A small adjusting spindle in a gripper jaw needs an anchor that lets it turn but not travel. Datum: middle of the anchor's seat on the pocket floor; x outward along the spindle, y across, z up, mm.

- Seat in the jaw: a slot with round ends, 15 long in y and 4 wide, open at the top, z 7. Outward of it lies a pocket only 12 wide. An M6 finger thread, axis at x 1.5, y 0, comes up through the floor from the finger face 15 below.
- Spindle: axis at y 2.6, z 3; head Ø4 x 1.5 on the inner side, M3 shank outward. It is threaded through before the anchor goes into the jaw.
- Clamp screw: M3, axis at y -2.6, z 3; presses inward on the anchor's outer face while the spindle pulls outward equally.
- Room for a bond line all round.
- 2,400 a year, greased surroundings.

Two equal and opposite forces, 5.2 mm apart, bend the anchor, and its section is limited by the seat. That asks for strong steel: 42CrMo4, milled and blackened.

The outline follows the seat at 14.8 x 3.8 mm, which leaves 0.1 mm all round for the bond. Its round ends reach 1.4 mm behind each wall of the 12 mm pocket, so the jaw's steel takes an outward pull and the adhesive only keeps the piece in place. The adhesive must stay off the spindle's head, which lies open to the seat's inner wall and would no longer turn, and out of the M6 thread below. A finger screw that reaches more than 15 mm into the jaw would push the anchor off its bond. At 6.8 mm high it stays 0.2 mm below the jaw's top.

A 3.2 mm hole passes the shank. From the inner side it is opened to 4.5 mm, 1.7 mm deep, which sinks the head by 0.2 mm; with the 0.1 mm gap to the seat's wall the head has 0.3 mm of end play. That leaves 2.1 mm of steel for the head to pull on. The outer face stays plain at the clamp screw. A chamfer round the lower edge helps it into the seat.

CAD program (CadQuery, mm):

```python
"""Spindle retainer."""

import cadquery as cq

LEAD = 0.3
RETAINER_T = 3.8
RETAINER_W = 14.8
RETAINER_H = 6.8
SPINDLE_Y = 2.6
SPINDLE_Z = 3
SPINDLE_HEAD_H = 1.5
SPINDLE_SEAT_D = 4.5
SPINDLE_GAP = 0.2

retainer = (
    cq.Workplane("XY")
    .slot2D(RETAINER_W, RETAINER_T, 90)
    .extrude(RETAINER_H)
    .faces("<Z")
    .edges()
    .chamfer(LEAD)
    .faces("<X")
    .workplane(origin=(-RETAINER_T / 2, SPINDLE_Y, SPINDLE_Z))
    .cboreHole(3 + SPINDLE_GAP, SPINDLE_SEAT_D, SPINDLE_HEAD_H + SPINDLE_GAP)
)

result = retainer
```
